In the brake of a robot arm's joint a steel star wheel, 2 mm thick with a 24.2 mm bore and a 38 mm hub, is caught by a bolt and must then slip on the motor shaft; one of these parts lies on each side of it, turns with the shaft and gives the friction, which makes 600 a year. The shaft is 24 mm across with a flat 11.2 mm from its axis; a wave spring of 25 x 31.5 mm presses the stack with 280 N against a 32 mm shoulder, and 1 mm of length is free for each part. The clutch has to hold 1.15 N m, the loaded arm's weight seen at the motor, and slip below 2 N m, the reducer's limit, dry and from up to 2,500 rpm.

Two rubbing faces at a mean radius of 14 mm, a friction of about 0.2 and 280 N give 2 x 0.2 x 280 x 0.014 = 1.57 N m, between the 1.15 to hold and the 2 not to exceed. The friction value is still to be tested.

Phosphor bronze runs dry on steel without seizing. The ring is 32 mm outside, which covers the wave spring and matches the shoulder; the pressure is 280 N over about 350 mm², or 0.8 MPa.

A D-shaped bore, 24.1 mm with its flat 11.25 mm from the axis, turns the washer with the shaft, so all slip stays on the star's faces. Each flat passes only half the torque, so 1 mm of thickness is enough. The outline is laser cut from sheet, and tumbling takes off the burr that would score the star.

The part in CadQuery (millimetres):

```python
"""Large clutch washer."""

import cadquery as cq

BOND = 0.1  # here the bore's play on the shaft, on the diameter; the washer is not glued
SHAFT_END = 24
FLAT = 0.8
CLUTCH = 32
CLUTCH_WASHER_T = 1


def flat_bore(d, flat, height):
    return (
        cq.Workplane("XY")
        .circle(d / 2)
        .extrude(height)
        .cut(
            cq.Workplane("XY", origin=(d / 2 - flat, 0, 0))
            .box(4, d, height, centered=(False, True, False))
        )
    )


result = (
    cq.Workplane("XY")
    .circle(CLUTCH / 2)
    .extrude(CLUTCH_WASHER_T)
    .cut(flat_bore(SHAFT_END + BOND, FLAT, CLUTCH_WASHER_T))
)
```
